Flat rectifier switches, soldered to the output side of a power supply's board, shed about 3 W per group into the copper under them, and a heat sink for each group must pass that to the fan's air, which arrives at up to 35 °C from the rear. It solders between the switches into two slots, 7 x 1.3 mm, that lie side by side 14.3 mm apart in the 1.6 mm board, their long sides along the air. Parts up to 14 mm tall stand behind the slots, a transformer begins 4.3 mm in front of their centres, and the earthed steel top is 32.4 mm above the board. There are two groups per unit, so 100,000 a year.

Heat has to leave the board through two small slots and find area higher up, so I want a good conductor that also solders: tinned copper, 1.0 mm thick, stamped and bent in a progressive die.

The sink is a hood on two stems. Each stem is 7.2 mm wide and ends in a 6 mm tab; the shoulders rest on the board and set the height. The sink's weight lies about 7.4 mm behind the slots' centres, though, and the shoulders end at 3.6, so it tips back when loose: the soldering jig must press the roof down above the stems until the solder has set. In front, the hood ends flush with its stems, 0.7 mm short of the transformer. Toward the rear it reaches 22.4 mm past the slots' centres, and its sides start 16 mm up, clear of the parts below.

The roof is at 29 mm, which leaves 3.4 to the earthed top. The hood is open at both ends, so air passes inside and outside. Both faces and the cut edges together offer about 26 cm²; at an assumed 40 W/m²K, 3 W raises it by about 29 K on average. Each stem carries up to 1.5 W over 16 mm through 7.2 mm² of copper, which at 390 W/mK takes about 8.5 K more, so the tabs run about 38 K above the air. That is to be measured.

CAD program (CadQuery, mm):

```python
"""Rectifier sink. A hood on two stems, which are soldered in between the rectifiers' drains; it reaches back over the output capacitors."""

import cadquery as cq

LEAD_L = 3
HOOD_SPAN, HOOD_LEG, HOOD_STEM, HOOD_L, HOOD_SKIRT, HOOD_H = 14.3, (1, 6), 7.2, 26, 16, 29

(t, leg), x = HOOD_LEG, HOOD_SPAN / 2
front, back = -HOOD_STEM / 2, HOOD_L - HOOD_STEM / 2

# Bent sheet, open at the bottom and at both ends
inside = (
    cq.Workplane("XY", origin=(0, front, -LEAD_L))
    .box(HOOD_SPAN - t, HOOD_L, HOOD_H + LEAD_L - t, centered=(True, False, False))
    .edges("|Y and >Z")
    .fillet(t)
)
sheet = (
    cq.Workplane("XY", origin=(0, front, -LEAD_L))
    .box(HOOD_SPAN + t, HOOD_L, HOOD_H + LEAD_L, centered=(True, False, False))
    .edges("|Y and >Z")
    .fillet(2 * t)
    .cut(inside)
)

# Side outline: leads, stems and skirt
outline = (
    cq.Workplane("YZ", origin=(-x - t, 0, 0))
    .polyline([
        (-leg / 2, -LEAD_L),
        (leg / 2, -LEAD_L),
        (leg / 2, 0),
        (HOOD_STEM / 2, 0),
        (HOOD_STEM / 2, HOOD_SKIRT),
        (back, HOOD_SKIRT),
        (back, HOOD_H),
        (front, HOOD_H),
        (front, 0),
        (-leg / 2, 0),
    ])
    .close()
    .extrude(2 * (x + t))
    .edges("|X")
    .filter(lambda e: min(abs(e.Center().z - z) for z in (-LEAD_L, HOOD_SKIRT)) < 0.01)
    .fillet(0.8)
)

result = sheet.intersect(outline)
```
